The far side of a robot's elbow needs one bracket that sorts out the cables and gives customers their connections.

x runs forward along the forearm axis, z up from it, y outward. The mounting face is at y = 101 mm, with M6 threads at (x, z) = (136, −58), (171, −58) and (131, 50). Behind it, three motors reach back to x = −77, their sockets to x = −85, and out to y = 92.

The main bundle, 32 mm thick, arrives from the front and above and is clamped near x = 85, z = 22. A thinner one, 21 mm, goes on to the motors' rear and is clamped near x = −52, z = −50. Both clamps use M5 studs, 12 mm outside the bundle.

Customers plug in from behind the motors: a round socket (24 mm hole, four M3 screws at ±13 mm) and an air union (20.5 mm hole). Someone may push anywhere with 250 N. Yearly need: 400.

A flat plate at y = 101 passes the motors with 9 mm to spare and carries both bundles on one surface. Its rear edge, behind the motors, folds outward into a wall of 83 by 64 mm for the two outlets, which face rearward. Socket and union sit 40 mm apart.

With its bend, the plate reaches 219 mm back from its nearest screw. A sideways push of 250 N at the rear edge gives 250 × 219 / 345 mm³ = 159 MPa in 4 mm sheet, 136 mm high, at the screw hole. S235 yields at 235 MPa.

Laser cutting makes the outline and all holes in one go, including 5 mm holes for the clamps' studs, and one bend finishes the part. The socket's M3 threads are tapped straight into the 4 mm wall, so its screws need no nuts. Paint follows.

The model, in CadQuery:

```python
"""Lead plate, drawn lying flat: x runs forward as on the robot, y points down (the robot's -z), and z points outward from the mounting face (the robot's y = 101)."""

import math
import cadquery as cq

CLEARANCE = {3: 3.4, 4: 4.5, 5: 5.5, 6: 6.6, 8: 9, 10: 11, 12: 13.5, 16: 17.5, 20: 22, 24: 26}
ARM_TRUNK_D = 32
LEADS_D = 21


def corners(u, v):
    return [(u, v), (-u, v), (-u, -v), (u, -v)]


LEAD_PLATE_SPOTS = [(136, 58), (171, 58), (131, -50)]
SADDLE_EAR = 12  # from the bore to the screw
BRACKET_SHEET = 4


def ears(u, v, d):
    """Holes for the saddle's clinch studs."""
    return [(u, v + d / 2 + SADDLE_EAR), (u, v - d / 2 - SADDLE_EAR)]


USER_SOCKET_SCREWS = corners(13, 13)
UNION_M = 20
ELBOW_SOCKET_AT, ELBOW_UNION_AT = (28, 22), (63, 42)
t = BRACKET_SHEET
bend = 2 * t  # outer radius; the inner radius is one thickness
length, width = 83, 64  # of the upright leaf


def on_upright(u, v):
    """A spot on the upright leaf, u up from the bend and v across, in the YZ plane."""
    return (-v, bend + u)


plate = (
    cq.Workplane("XY")
    .polyline([(-80, -64), (186, -64), (186, 72), (0, 72), (-74, 90), (-74, 0), (-80, 0)])
    .close()
    .pushPoints(LEAD_PLATE_SPOTS)
    .circle(CLEARANCE[6] / 2)
    .pushPoints(ears(85, -22, ARM_TRUNK_D) + ears(-52, 50, LEADS_D))
    .circle(5 / 2)
    .extrude(t)
    .edges("|Z and (>X or >Y)")
    .fillet(8)
    .edges("|Z")
    .edges(cq.selectors.NearestToPointSelector((0, 72, t / 2)))
    .fillet(20)
)

s = math.sqrt(0.5)
fold = (
    cq.Workplane("XZ", origin=(-80, 0, 0))
    .moveTo(0, 0)
    .threePointArc((-bend * s, bend - bend * s), (-bend, bend))
    .lineTo(-t, bend)
    .threePointArc((-t * s, bend - t * s), (0, t))
    .close()
    .extrude(width)
)

upright = (
    cq.Workplane("YZ", origin=(-80 - bend, 0, 0))
    .pushPoints([on_upright(length / 2, width / 2)])
    .rect(width, length)
    .pushPoints([on_upright(*ELBOW_SOCKET_AT)])
    .circle(24 / 2)
    .pushPoints([on_upright(*ELBOW_UNION_AT)])
    .circle((UNION_M + 0.5) / 2)
    .pushPoints([on_upright(ELBOW_SOCKET_AT[0] + a, ELBOW_SOCKET_AT[1] + b) for a, b in USER_SOCKET_SCREWS])
    .circle(3 / 2)
    .extrude(t)
    .edges("|X and >Z")
    .fillet(6)
)

result = plate.union(fold).union(upright)
```
